Twelve glass tubes, 13 to 14.5 mm across and 75 or 150 mm long, stand in this heated part while nitrogen needles dry their contents. Please design it for 1,000 instruments a year.

The datum is the centre of the flat seat on which it rests by its own weight. The seat is 101 × 79 mm and heats it from below, up to 120 °C. Above the seat the part is guided by an opening of 106 × 84 mm, whose upper rim is 52.7 mm up; keep the top below that rim.

The needles hang in a grid of four across by three deep, 26.5 mm apart and centred on the seat. Their tips come down to 17 mm above it and must then be within 15 mm of a short tube's bottom. Each should stay within 3 mm of its tube's axis.

Users lift the cold part out with one hand, on an M6 bolt screwed in from above, and wash off water, alcohols and acetonitrile.

Heat enters only from below and has to reach all twelve tubes, so the part is a solid block of aluminium 6061-T6, a good conductor. It is milled from bar and drilled. At about 0.31 L × 2.7 = 0.83 kg, one hand can lift it.

- It measures 105 × 83 × 45 mm, which leaves 0.5 mm a side in the opening. A 2 mm chamfer round the base leads it in.
- The wells are 15 mm across, giving the largest tube 0.5 mm of play. They are 40 mm deep and hold a 75 mm tube over half its length.
- The 5 mm left under each well puts the needle tip 17 − 5 = 12 mm above the well's floor.
- Well floors keep the drill's 140° point, so no second tool is needed.
- The M6 hole lies between four wells, 13.25 mm off centre, with 8 mm of metal round it. At the exact centre only 2.7 mm would remain beside two wells.

CAD program (OpenSCAD, mm):

```openscad
// Block.

$fn = 96;

PITCH = 26.5;
WELLS = [for (j = [0:2], i = [0:3]) [(i - 1.5) * PITCH, (j - 1) * PITCH]];
BLOCK = [105, 83, 45];
BLOCK_R = 3;
WELL_D = 15;
LEAD_IN = 0.5;
WELL_DEPTH = 40;
BLOCK_CHAMFER = 2;  // the chamfer leads the block into its bay
LIFTER = [0, -PITCH / 2];
LIFTER_DEPTH = 12;
PITCHES = [[3, 0.5], [4, 0.7], [5, 0.8], [6, 1]];
eps = 0.01;

// A hole down from the origin, ending in a 140 degree point.
module drilled(d, depth, point = true) {
    tip = point ? d / 2 * tan(20) : 0;
    rotate_extrude()
        polygon([[0, -depth - tip], [d / 2, -depth], [d / 2, eps], [0, eps]]);
}

module tapped(d, depth) {
    pitch = lookup(d, PITCHES);
    drilled(d, depth, point = false);
    drilled(d - pitch, depth + 1.7 * pitch);
}

module lead_in(d) {
    translate([0, 0, -LEAD_IN])
        cylinder(h = LEAD_IN + eps, r1 = d / 2, r2 = d / 2 + LEAD_IN + eps);
}

module body() {
    hull()
        for (x = [-1, 1], y = [-1, 1])
            translate([x * (BLOCK[0] / 2 - BLOCK_R), y * (BLOCK[1] / 2 - BLOCK_R), 0]) {
                cylinder(h = BLOCK_CHAMFER, r1 = BLOCK_R - BLOCK_CHAMFER, r2 = BLOCK_R);
                translate([0, 0, BLOCK_CHAMFER])
                    cylinder(h = BLOCK[2] - BLOCK_CHAMFER, r = BLOCK_R);
            }
}

difference() {
    body();
    translate([0, 0, BLOCK[2]]) {
        for (p = WELLS)
            translate(p) {
                drilled(WELL_D, WELL_DEPTH - WELL_D / 2 * tan(20));
                lead_in(WELL_D);
            }
        translate(LIFTER) {
            tapped(6, LIFTER_DEPTH);
            lead_in(6);
        }
    }
}
```
